A fibre plug latches by two adapter hooks, and this outer sleeve covers them until the user pulls it back. Sizes are in mm; x runs from the latch datum towards the cable.
- Standard: width 12.19 to 12.59, thickness at most 7.7, hook bore Ø10.85 to 11.05; front end at x −0.2 to −0.8, moving beyond +2.0.
- Housing inside: Ø9.54 with flats 5.7, then Ø10.9 from a shoulder at x 6.6. Key and opposite rib are 3.0 wide, to z ±3.17. Closed tracks 3.2 wide run from x 5.5 to 9.4. From x 8.2 bridges stand on the flats, 4.4 wide at z 3.17 and 6.4 at 2.85.
- Two return springs Ø1.4 at y ±5, front ends at x 4.1; together 9 N at full travel.
- A collar behind comes forward to x 15.4.
- It goes on from the front, without tools, and is gripped by fingers; release takes up to 30 N.
- 100,000 a year.

Fitting from the front and staying on call for a snap, so the material is unfilled PA6, which gives without cracking. Two inner lugs climb the key and rib, with 0.35 mm interference each, and drop into the tracks. Their rear faces are ramped for fitting; their front faces are square and stop the sleeve.

A web from x 2.2 to 4.1 seats the springs and meets the housing's shoulder after 2.5 mm. The front end therefore moves from −0.3 to +2.2, and the rear end from 12.9 to 15.4, just up to the collar.

The mould has two halves, and two axial cores that meet at the web and lugs. Behind the lugs the keyways widen to pass the bridges. The mouth has a 0.3 mm lead-in that closes the hooks. Three grips along each edge are 0.4 mm deep and leave about 0.4 mm of wall. PA6 swells when damp, and the bore has only 0.1 mm in hand, so this needs a test.

The model, in FreeCAD:

```python
"""Sleeve."""

import math
import FreeCAD as App
import Part
from FreeCAD import Vector

DRAFT = 0.5
NOSE_D = 9.54
NOSE_T = 4.94
KEY_W, OVER_KEY = 3, 5.64
BODY_T = 5.7
BRIDGE_W = 4.4
BRIDGE_FOOT_W = 6.4
KEY_Z = OVER_KEY - NOSE_T / 2
SLEEVE_X, SLEEVE_L, SLEEVE_D, SLEEVE_T, SLEEVE_EDGE = -0.3, 13.2, 12.4, 7.6, 0.2
HOOK_BORE_D, HOOK_BORE_L, HOOK_LEAD, KEYWAY_Z = 10.95, 2.5, 0.3, 3.25
SLIDE_PLAY = 0.2
WEB_L = 1.9
REAR_BORE_D = 11.15
LUG_X, LUG_L, LUG_W, LUG_LAND, LUG_CATCH = 5.5, 1.2, 2, 0.25, 0.35
GRIPS, GRIP_X, GRIP_PITCH, GRIP_L = 3, 2.8, 3, 1.6
GRIP_Y, GRIP_DEPTH, GRIP_CORNER, GRIP_SLOPE = 3.6, 0.4, 4.9, 59
PANEL_X, PANEL_Y, PANEL_L, PANEL_W = 1.7, 2.1, 8.9, 2.3
PULL_X, PULL_Y, PULL_L, PULL_W, PULL_TIP = 1.3, -1.9, 7.6, 2.7, 1.1
MARK_DEPTH = 0.1
SLEEVE_END = SLEEVE_X + SLEEVE_L
WEB_X = SLEEVE_X + HOOK_BORE_L
WEB_END = WEB_X + WEB_L
SMALL_Y, CHANNEL_W = 5, 1.5


def spread(length):
    """How much wider a drafted bore is at its mouth."""
    return 2 * length * math.tan(math.radians(DRAFT))


def polygon(points):
    """The closed wire through the points."""
    return Part.makePolygon([*points, points[0]])


def prism(wire, direction):
    """The solid swept by a closed wire."""
    return Part.Face(wire).extrude(direction)


def flatted(x, d, t):
    """The MPO section at x: a circle with two flats."""
    r, z = d / 2, t / 2
    y = math.sqrt(r**2 - z**2)
    a, b, c, e = Vector(x, -y, -z), Vector(x, y, -z), Vector(x, y, z), Vector(x, -y, z)
    return Part.Wire(
        [
            Part.LineSegment(a, b).toShape(),
            Part.Arc(b, Vector(x, r, 0), c).toShape(),
            Part.LineSegment(c, e).toShape(),
            Part.Arc(e, Vector(x, -r, 0), a).toShape(),
        ]
    )


def oblong(x, w, t):
    """The rectangular section at x."""
    y, z = w / 2, t / 2
    return polygon([Vector(x, -y, -z), Vector(x, y, -z), Vector(x, y, z), Vector(x, -y, z)])


def bridges(x, top, play=0, grow=0):
    """The section over the housing's two bridges, whose flanks slope down to its flats."""
    foot_y, foot_z = (BRIDGE_FOOT_W + play) / 2, top - KEY_Z + BODY_T / 2
    top_y = (BRIDGE_W + play) / 2
    slope = math.atan2(top - foot_z, foot_y - top_y)
    # grow moves every side out by the same distance and keeps the corners sharp
    flank = [
        (foot_y + grow, foot_z + grow * math.tan(math.pi / 4 - slope / 2)),
        (top_y + grow * math.tan(slope / 2), top + grow),
    ]
    upper = [*flank, *[(-y, z) for y, z in reversed(flank)]]
    return polygon([Vector(x, y, z) for y, z in [*upper, *[(-y, -z) for y, z in upper]]])


def drafted(start, end):
    """A bore whose section runs straight from start to end."""
    return Part.makeLoft([start, end], True, True)


flats, rear_l = BODY_T + SLIDE_PLAY, SLEEVE_END - WEB_END
top, floor, tip, side_y = SLEEVE_T / 2, SLEEVE_T / 2 - GRIP_DEPTH, KEY_Z - LUG_CATCH, SLEEVE_D / 2
lug = [(LUG_X, floor), (LUG_X, tip), (LUG_X + LUG_LAND, tip), (LUG_X + LUG_L, KEYWAY_Z), (LUG_X + LUG_L, floor)]
run_out = floor - (side_y - GRIP_CORNER) * math.tan(math.radians(GRIP_SLOPE))
grip = [(GRIP_Y, top), (GRIP_Y, floor), (GRIP_CORNER, floor), (side_y, run_out), (side_y, top)]

sleeve = prism(flatted(SLEEVE_X, SLEEVE_D, SLEEVE_T), Vector(SLEEVE_L, 0, 0))
sleeve = sleeve.makeChamfer(SLEEVE_EDGE, [e for e in sleeve.Edges if isinstance(e.Curve, Part.Circle)])
sleeve = sleeve.cut(prism(flatted(SLEEVE_X, HOOK_BORE_D, flats), Vector(HOOK_BORE_L, 0, 0)))
sleeve = sleeve.cut(
    drafted(
        flatted(SLEEVE_X, HOOK_BORE_D + 2 * HOOK_LEAD, flats + 2 * HOOK_LEAD),
        flatted(SLEEVE_X + HOOK_LEAD, HOOK_BORE_D, flats),
    )
)  # closes the adapter's hooks
sleeve = sleeve.cut(
    prism(flatted(WEB_X, NOSE_D + SLIDE_PLAY, flats), Vector(WEB_L, 0, 0))
)  # the web seats the springs
sleeve = sleeve.cut(
    drafted(
        flatted(WEB_END, REAR_BORE_D - spread(rear_l), flats),
        flatted(SLEEVE_END, REAR_BORE_D, flats + spread(rear_l)),
    )
)
# grooves that keep the springs on their seats
for y in (-SMALL_Y, SMALL_Y):
    sleeve = sleeve.cut(
        Part.makeCone(
            CHANNEL_W / 2,
            (CHANNEL_W + spread(rear_l)) / 2,
            rear_l,
            Vector(WEB_END, y, 0),
            Vector(1, 0, 0),
        )
    )
key_l = LUG_X - SLEEVE_X
key_w, key_t = KEY_W + SLIDE_PLAY, 2 * KEYWAY_Z
sleeve = sleeve.cut(
    drafted(
        oblong(SLEEVE_X, key_w + spread(key_l), key_t + spread(key_l)),
        oblong(LUG_X, key_w, key_t),
    )
)
bridge_l = SLEEVE_END - LUG_X
sleeve = sleeve.cut(
    drafted(
        bridges(LUG_X, KEYWAY_Z, SLIDE_PLAY),
        bridges(SLEEVE_END, KEYWAY_Z, SLIDE_PLAY, spread(bridge_l) / 2),
    )
)  # the keyways widen to pass over the bridges
for up in (1, -1):
    sleeve = sleeve.fuse(
        prism(polygon([Vector(x, -LUG_W / 2, up * z) for x, z in lug]), Vector(0, LUG_W, 0))
    )
    for side in (1, -1):
        for k in range(GRIPS):
            x = GRIP_X + k * GRIP_PITCH
            sleeve = sleeve.cut(
                prism(polygon([Vector(x, side * y, up * z) for y, z in grip]), Vector(GRIP_L, 0, 0))
            )

# name panel and pull arrow
panel = Part.makeBox(
    PANEL_L, PANEL_W, MARK_DEPTH, Vector(PANEL_X, PANEL_Y - PANEL_W / 2, top - MARK_DEPTH)
)
arrow = [
    (0, -PULL_W / 2),
    (PULL_L - PULL_TIP, -PULL_W / 2),
    (PULL_L, 0),
    (PULL_L - PULL_TIP, PULL_W / 2),
    (0, PULL_W / 2),
]
pull = prism(
    polygon([Vector(PULL_X + x, PULL_Y + y, top - MARK_DEPTH) for x, y in arrow]),
    Vector(0, 0, MARK_DEPTH),
)
result = sleeve.cut(panel).cut(pull).removeSplitter()
Part.show(result)
```
